Users crank a vacuum valve open and shut with one hand, 16.5 turns each way, by a revolving grip on a small wheel. They may also spin it with their fingers on the rim. Design the wheel's body, which joins two brass pieces. Heights are from its underside, on the spindle's axis.

- Hub: knurled, 18 mm across, from 0 to 13 mm. Below the wheel it continues at 20 mm diameter, with a cross pin that must stay within reach.
- Threaded bush for the grip's post: knurled, 10 mm across and 12 mm long, 24 mm off the axis, its top at 22.5 mm. The grip's foot is 12.5 mm wide and turns on that level.
- Room: 90 mm across.
- Load: 100 N at the grip in use and 200 N in abuse, which is about 5 N·m at the hub.
- The drive below reaches 130 °C while the line is baked.
- 40,000 cycles; 800 wheels a year.

Phenolic stands the heat from the drive and can be pressed round both brass pieces in one step, which pays for a mould at 800 a year. The knurls hold the brass. At the hub, 5 N·m is 5,000/9 = 556 N spread over π × 18 × 13 = 735 mm², less than 1 MPa.

The wheel is 78 mm across, inside the room allowed. Its rim, from 8.5 to 22.5 mm high, has six notches 4 mm deep for the fingers. The rim's outside and the notches are drafted 3° both ways from mid-height, where the mould parts.

The top is dished to 13 mm, level with the hub's end, which saves a thick lump of resin in the middle. A 16 mm boss rises from the dish to rim height. It surrounds the grip's bush and is wider than the grip's foot. Beneath the bush 2 mm of phenolic remains.

With a 43 mm boss under the wheel, the phenolic holds the hub over its full knurled length and leaves the cross pin free below.

The part in CadQuery (millimetres):

```python
"""Handwheel. A dished wheel with finger notches, drafted both ways from the middle of its rim; the grip stands on +x."""

from math import radians, tan
import cadquery as cq

WHEEL_D = 78
WHEEL_H = 22.5
BOSS_D = 43
BOSS_H = 8.5
DISH_D, DRAFT, NOTCHES, NOTCH_R, NOTCH_DEEP = 48, 3, 6, 14, 4
GRIP_R = 24
GRIP_BOSS_D = 16
DISH_FLOOR = 13
KNURL_D = 18
INSERT_D = 10
INSERT_L = 12
PARTING = (BOSS_H + WHEEL_H) / 2

lean = (WHEEL_H - PARTING) * tan(radians(DRAFT))
rim, boss, dish = WHEEL_D / 2, BOSS_D / 2, DISH_D / 2
corners = [(KNURL_D / 2, 0, 0), (boss - lean, 0, 2), (boss, BOSS_H, 1), (rim - lean, BOSS_H, 6), (rim, PARTING, 0),
           (rim - lean, WHEEL_H, 6), (dish, WHEEL_H, 4), (dish - 2, DISH_FLOOR, 3), (KNURL_D / 2, DISH_FLOOR, 0)]

notch = (
    cq.Workplane("XZ")
    .polyline([(0, BOSS_H), (NOTCH_R + lean, BOSS_H), (NOTCH_R, PARTING), (NOTCH_R + lean, WHEEL_H), (0, WHEEL_H)])
    .close()
    .revolve(360, (0, 0, 0), (0, 1, 0))
)

section = cq.Sketch().polygon([c[:2] for c in corners + corners[:1]])
for r, z, radius in (c for c in corners if c[2]):
    section = section.reset().vertices(cq.selectors.NearestToPointSelector((r, z, 0))).fillet(radius)
section = section.reset()

wheel = (
    cq.Workplane("XZ")
    .placeSketch(section)
    .revolve(360, (0, 0, 0), (0, 1, 0))
)
notches = (
    cq.Workplane("XY")
    .polarArray(rim - NOTCH_DEEP + NOTCH_R, 180 / NOTCHES, 360, NOTCHES)
    .eachpoint(lambda loc: notch.val().moved(loc))
)
wheel = wheel.cut(notches)

grip_boss = cq.Solid.makeCone(
    GRIP_BOSS_D / 2 + lean, GRIP_BOSS_D / 2, WHEEL_H - DISH_FLOOR, cq.Vector(GRIP_R, 0, DISH_FLOOR)
)
grip_hole = cq.Workplane("XY", origin=(GRIP_R, 0, WHEEL_H)).circle(INSERT_D / 2).extrude(-INSERT_L)

result = wheel.union(cq.Workplane(obj=grip_boss)).cut(grip_hole)
```
